Holds one blade of a helicopter's tail rotor and lets it change pitch by +30 to -20 degrees. Datum: the tail shaft's axis; z runs out along the blade, x to its leading edge.

- Hub journal: 6 mm diameter, z 7 to 23.7, closed by a screw and washer whose head ends at z 27.7.
- Bought bearings for it: two 6 x 12 x 4 ball bearings, one 6 x 12 x 4.5 thrust bearing and a 0.5 mm shim. The blade's pull must go through the thrust bearing to that screw.
- Blade: root 4.4 mm thick with a round end of 8.5 mm radius, on a 4.5 mm steel bush, 18.5 mm long, at z 42.
- Pitch link: its 5 mm ball stands at x 12, z 5, on an M2.5 stud whose seat is 4.4 mm from the ball's centre.

At 9,100 rpm blade and bolt pull 750 N. Two per helicopter, 3,000 a year.

The grip is moulded along its axis in glass-filled nylon; then the deep bearing seat is bored and the cross hole drilled.

One ball bearing sits at z 7 to 11. A 3.5 mm web follows, and outside it, in a 12 mm bore, come thrust bearing, shim and second ball bearing, ending at z 23.5. The blade pulls the web against the thrust bearing, which passes 925 N to the journal's screw: 750 N from blade and bolt, and 175 N from the grip's own 7.5 g, centred at z 25.6.

The blade's slot runs from z 50 in to z 30, clear of the screw's head. The bush crosses the hollow and bears in both cheeks. Ribs 8.4 mm wide thicken these to 9.8 mm from the axis at their root, so each supports 3.06 mm of bush: 750 / (2 x 3.06 x 4.5) = 27 MPa.

The ribs lie across the chord, where their mass and the bolt's counter most of the blade's centrifugal twist. A lug at the leading edge takes the ball stud at x 12, its seat at z 9.4.

The part in CadQuery (millimetres):

```python
"""Tail grip. Along z from the tail shaft; its lug points along x, to the leading edge.
Ribs, bolt and nut lie across the chord, and so balance most of the blade's centrifugal twist."""

import math
import cadquery as cq

DRAFT = 0.6


def lean(height, draft=DRAFT):
    return abs(height) * math.tan(math.radians(draft))


BEARINGS = {"MR126": (6, 12, 4)}  # bore, outside, width
THRUST_BEARINGS = {"F6-12M": (6, 12, 4.5)}
SHIM = 0.5
RINGS = {"Bush 3x18.5": (3, 4.5, 18.5)}
BALL_H = 4.4
STUD_D, LONG_THREAD = 2.5, 5  # a stud in plastic has the long thread
TAIL_BALL_R = 5
TAIL_BALL_C = 12
TAIL_ROOT, TAIL_WEB, TAIL_FORK, TAIL_BOLT, TAIL_GRIP_END, TAIL_GRIP_D, TAIL_RIB = 7, 14.5, 30, 42, 50, 17.5, 9.8
TAIL_JOURNAL_D, TAIL_SEAT_D, TAIL_BEARING_W = BEARINGS["MR126"]
TAIL_STACK = TAIL_WEB + THRUST_BEARINGS["F6-12M"][2] + SHIM + TAIL_BEARING_W
TAIL_LUG = TAIL_BALL_R + BALL_H
TAIL_BUSH_HOLE = RINGS["Bush 3x18.5"][1] + 0.1  # the bush carries blade and bolt, 750 N at full speed, across the bore into the ribbed cheeks: 27 MPa
TAIL_BLADE_T = 4.4
TAIL_EYE_R = 8.5

gap = TAIL_BLADE_T / 2 + lean(TAIL_GRIP_END - TAIL_BOLT + TAIL_EYE_R)
height = TAIL_GRIP_END - TAIL_LUG

# round body
grip_r = TAIL_GRIP_D / 2
body = (
    cq.Workplane("XZ")
    .polyline([(0, TAIL_ROOT), (grip_r, TAIL_ROOT), (grip_r, TAIL_LUG), (grip_r - lean(height), TAIL_GRIP_END), (0, TAIL_GRIP_END)])
    .close()
    .revolve(360, (0, 0, 0), (0, 1, 0))
)

# ribs
rib_foot = cq.Sketch().rect(8.4, 2 * TAIL_RIB).vertices().fillet(0.7)
rib_top = (
    cq.Sketch()
    .rect(8.4 - 2 * lean(height), 2 * (TAIL_RIB - lean(height)))
    .vertices()
    .fillet(max(0.7 - lean(height), 0.3))
)
ribs = (
    cq.Workplane("XY", origin=(0, 0, TAIL_LUG))
    .placeSketch(rib_foot, rib_top.moved(cq.Location(cq.Vector(0, 0, height))))
    .loft(ruled=True)
)

# lug and its boss
lug_outline = (
    cq.Sketch()
    .polygon([(4, -4.5), (TAIL_BALL_C + 3, -2.7), (TAIL_BALL_C + 3, 2.7), (4, 4.5), (4, -4.5)])
    .vertices(">X")
    .fillet(2.4)
)
lug = cq.Workplane("XY", origin=(0, 0, TAIL_LUG)).placeSketch(lug_outline).extrude(4.4, taper=DRAFT)
boss = cq.Workplane("XY", origin=(TAIL_BALL_C, 0, TAIL_LUG + 4)).circle(2.5).extrude(LONG_THREAD - 4, taper=DRAFT)

# bearing seats and bore
seat_r = TAIL_SEAT_D / 2
bore = (
    cq.Workplane("XZ")
    .polyline([
        (0, TAIL_ROOT),
        (seat_r, TAIL_ROOT),
        (seat_r, TAIL_ROOT + TAIL_BEARING_W),
        (4.8, TAIL_ROOT + TAIL_BEARING_W),
        (4.8, TAIL_WEB),
        (seat_r, TAIL_WEB),
        (seat_r, TAIL_STACK),
        (seat_r + lean(TAIL_GRIP_END - TAIL_STACK), TAIL_GRIP_END),
        (0, TAIL_GRIP_END),
    ])
    .close()
    .revolve(360, (0, 0, 0), (0, 1, 0))
)

# slot for the blade
foot_gap = gap - lean(TAIL_GRIP_END - TAIL_FORK)
fork = (
    cq.Workplane("YZ")
    .polyline([(-foot_gap, TAIL_FORK), (foot_gap, TAIL_FORK), (gap, TAIL_GRIP_END), (-gap, TAIL_GRIP_END)])
    .close()
    .extrude(10, both=True)
)

bush_hole = cq.Workplane("XZ").center(0, TAIL_BOLT).circle(TAIL_BUSH_HOLE / 2).extrude(TAIL_RIB, both=True)
stud_hole = cq.Workplane("XY", origin=(TAIL_BALL_C, 0, TAIL_LUG)).circle(STUD_D / 2).extrude(LONG_THREAD)

result = (
    body.union(ribs)
    .union(lug)
    .union(boss)
    .cut(bore)
    .cut(fork)
    .cut(bush_hole)
    .cut(stud_hole)
)
```
